Two of these plates, one on each side, join a pipe arm's forearm links to the gripping head, whose welded top plate lies 122 mm above the upper wrist pin and runs from 120 to 400 mm ahead of it. With the upper pin as datum, the second pin is 200 mm ahead and 376 mm below; both are 70 mm pins, with 0.1 mm of play in their holes, that carry up to about 100 kN, shared by the two plates, and each is held by a bar on two M8 screws, 50 mm out from the pin and 45 mm to either side, turned 35° downward. An M30 pipe sensor sits 328 mm ahead and 65 mm up, and a transport lock takes M20 bolts at 160 mm ahead, 75 up, and 250 ahead, 115 down. We need 24 a year for use in salt air.

With half of 100 kN on each plate, a 19.05 mm thickness gives 50,000 / (70 x 19.05) = 37 MPa of bearing pressure in the pin holes, low enough to bore them straight into S355 plate without welded eyes. At least 43 mm of plate stays between the upper hole and the plate's edge, and 64 mm at the lower; the M8 threads come within 28 mm of each hole.

The top edge is 470 mm long, and its front 272 mm are welded to the head's plate. Below it the outline narrows to a leg round the lower pin, with all lower corners rounded by 40 to 85 mm so that the load meets no sharp notch. A 30.5 mm hole takes the sensor, two 22 mm holes the transport lock, and four M8 threads the pins' bars. The plate is laser-cut with its pin holes 4 mm small, then drilled and tapped. The pin holes are bored to 70 mm only after both plates are welded to the head's plate, in line through the pair, as welding pulls the plates by more than the pins' 0.1 mm of play. Against the salt air the plates are blasted and painted over zinc primer and epoxy, 300 µm in all, with pin holes, sensor hole and threads masked, as the paint would close the 30.5 mm sensor hole to 29.9 mm; the pin holes and the sensor hole are greased as pins and sensor go in.

The part in build123d (millimetres):

```python
"""Wrist side, drawn lying flat: the upper pin's axis is the origin, x points ahead and y up."""

import math
from build123d import *

T19 = 19.05
CLEAR = {6: 6.6, 8: 9, 10: 11, 12: 13.5, 16: 17.5, 20: 22, 24: 26}  # screw holes
STEP_X, STEP_Z = 200, 376  # from the upper pin to the lower, ahead and down
PIN_D = 70
KEEPER_BOLTS = [(50, -45), (50, 45)]
KEEPER_ANGLE = -35
WRIST_TOP = 122
WRIST_FRONT = 392
WRIST_HOLES = [(160, 75), (250, -115)]
PIPE_SENSOR_AT = (328, 65)


def sin(angle):
    return math.sin(math.radians(angle))


def cos(angle):
    return math.cos(math.radians(angle))


def turned(spot, angle, about=(0, 0)):
    """A point turned by an angle and set down at another."""
    return about[0] + spot[0] * cos(angle) - spot[1] * sin(angle), about[1] + spot[0] * sin(angle) + spot[1] * cos(angle)


def under(thickness):
    """The sketch plane of a plate that lies evenly about z = 0."""
    return Plane.XY.offset(-thickness / 2)


def outline(*corners):
    """A polygon; a third number rounds that corner."""
    with BuildSketch() as sketch:
        Polygon(*(corner[:2] for corner in corners), align=None)
        for u, v, radius in (corner for corner in corners if len(corner) == 3):
            fillet(sketch.vertices().sort_by_distance((u, v, 0))[0], radius)
    return sketch.sketch


def holes(diameter, spots):
    with Locations(*spots):
        Circle(diameter / 2, mode=Mode.SUBTRACT)


def keeper_holes(pin, angle=KEEPER_ANGLE):
    holes(8, [turned(spot, angle, pin) for spot in KEEPER_BOLTS])


WRIST_PINS = [(0, 0), (STEP_X, -STEP_Z)]

with BuildPart() as side:
    with BuildSketch(under(T19)):
        add(outline((-78, WRIST_TOP), (-78, -80, 50), (100, -100, 40), (100, -475, 85), (255, -475, 70), (WRIST_FRONT, -275, 60), (WRIST_FRONT, WRIST_TOP)))
        holes(PIN_D, WRIST_PINS)
        holes(CLEAR[20], WRIST_HOLES)  # for the transport lock
        holes(30.5, [PIPE_SENSOR_AT])
        for pin in WRIST_PINS:
            keeper_holes(pin)
    extrude(amount=T19)

result = side.part
```
